- Carries a drone's pilot camera and protects its lens.
- Datum: craft centre at the underside of the top plate; the nose points to -y, z up.
- Posts: two, 4 mm across, at (±9.3, -59), closed off by the plate at z = 0 and by the guard's eyes at z = -11.4.
- Camera: 14 mm wide, tilt axis at y = -48, z = -2.3, with an M2 thread 3.6 mm deep in each side. Its lens barrel is 8.6 mm across and reaches 10.5 mm ahead of the axis.
- Tilt: level to 30 degrees up, set by hand and held. This piece provides the stop at level.
- The guard's lobes reach y = -64. A head-on bump of 50 N may land here first.
- 100 a year, used outdoors.

Two sleeves, 7 mm across and 11.4 mm long, fill the posts between plate and guard, so the bracket needs no fasteners there.

The camera sits between cheeks 14 mm apart and 2.3 mm thick. An M2 x 5 screw on each side gets 2.7 mm of thread and squeezes the cheek on the body, which holds the tilt.

Below the lens a chin 3.4 mm thick joins the sleeves. Its floor is 4.3 mm under the axis, which is the barrel's radius, so the barrel lies on it at level: that is the stop. The chin curves out to y = -65.5, 7 mm past the lens, with a 1.6 mm lip.

As a beam between the posts it sees 50 x 18.6 / 4 = 233 N mm. With 8.7 mm of depth that is about 5 MPa, which is easy for ASA. It is printed upside down, with the chin supported.

The part in build123d (millimetres):

```python
"""Nose bracket. Slides on the nose posts. Its cheeks hold the pilot camera; its chin guards the lens and is the level stop.
Here z = 0 lies 24 mm below the underside of the top plate, which is the brief's datum."""

from build123d import *

TOP = 28  # top of the plate
PLATE_T = 4
UNDER = TOP - PLATE_T
END_POST = (9.3, 59)
M2_CLEAR = 2.3
GUARD_TOP = 12.6
EYE_D = 7
POST_D = 4
POST_BORE = POST_D + 0.25
EYE_AT = (0, -48, 21.7)
NANO_W = 14
NANO_LENS_D = 8.6
CHEEK_T, CHEEK_R = 2.3, 2.9
CHIN_Y, CHIN_T, CHIN_LIP = -65.5, 3.4, 1.6
HIGH = (Align.CENTER, Align.CENTER, Align.MAX)

post_x, post_y = END_POST[0], -END_POST[1]
floor = EYE_AT[2] - NANO_LENS_D / 2
with BuildPart() as bracket:
    with Locations((post_x, post_y, UNDER), (-post_x, post_y, UNDER)) as tops:
        Cylinder(EYE_D / 2, UNDER - GUARD_TOP, align=HIGH)
    for x in (NANO_W / 2, -NANO_W / 2 - CHEEK_T):  # cheeks
        with BuildSketch(Plane.YZ.offset(x)):
            with Locations(EYE_AT[1:]):
                Circle(CHEEK_R)
            Polygon((post_y, floor - CHIN_T), (EYE_AT[1] + 1, EYE_AT[2] - CHEEK_R + 0.3), (EYE_AT[1] + 1, UNDER), (post_y, UNDER), align=None)
            with Locations((EYE_AT[1], UNDER)):
                Rectangle(4 * CHEEK_R, CHEEK_R, align=(Align.CENTER, Align.MIN), mode=Mode.SUBTRACT)
            with Locations(EYE_AT[1:]):
                Circle(M2_CLEAR / 2, mode=Mode.SUBTRACT)
        extrude(amount=CHEEK_T)
    with BuildSketch(Plane.XY.offset(floor - CHIN_T)):
        with BuildLine():
            ThreePointArc((-post_x, post_y - 1), (0, CHIN_Y), (post_x, post_y - 1))
            Polyline((post_x, post_y - 1), (post_x, post_y + 2.2), (-post_x, post_y + 2.2), (-post_x, post_y - 1))
        make_face()
    extrude(amount=CHIN_T, dir=(0, 0, 1))
    with BuildSketch(Plane.XY.offset(floor)):
        with BuildLine():
            ThreePointArc((-post_x, post_y - 1), (0, CHIN_Y), (post_x, post_y - 1))
            Line((post_x, post_y - 1), (post_x - 3, post_y - 0.5))
            ThreePointArc((post_x - 3, post_y - 0.5), (0, CHIN_Y + 3.5), (3 - post_x, post_y - 0.5))
            Line((3 - post_x, post_y - 0.5), (-post_x, post_y - 1))
        make_face()
    extrude(amount=CHIN_LIP, dir=(0, 0, 1))
    with Locations(*tops.locations):
        Cylinder(POST_BORE / 2, UNDER - GUARD_TOP, align=HIGH, mode=Mode.SUBTRACT)
        Cone(POST_BORE / 2, POST_BORE / 2 + 0.3, 0.3, align=HIGH, mode=Mode.SUBTRACT)

result = bracket.part
```
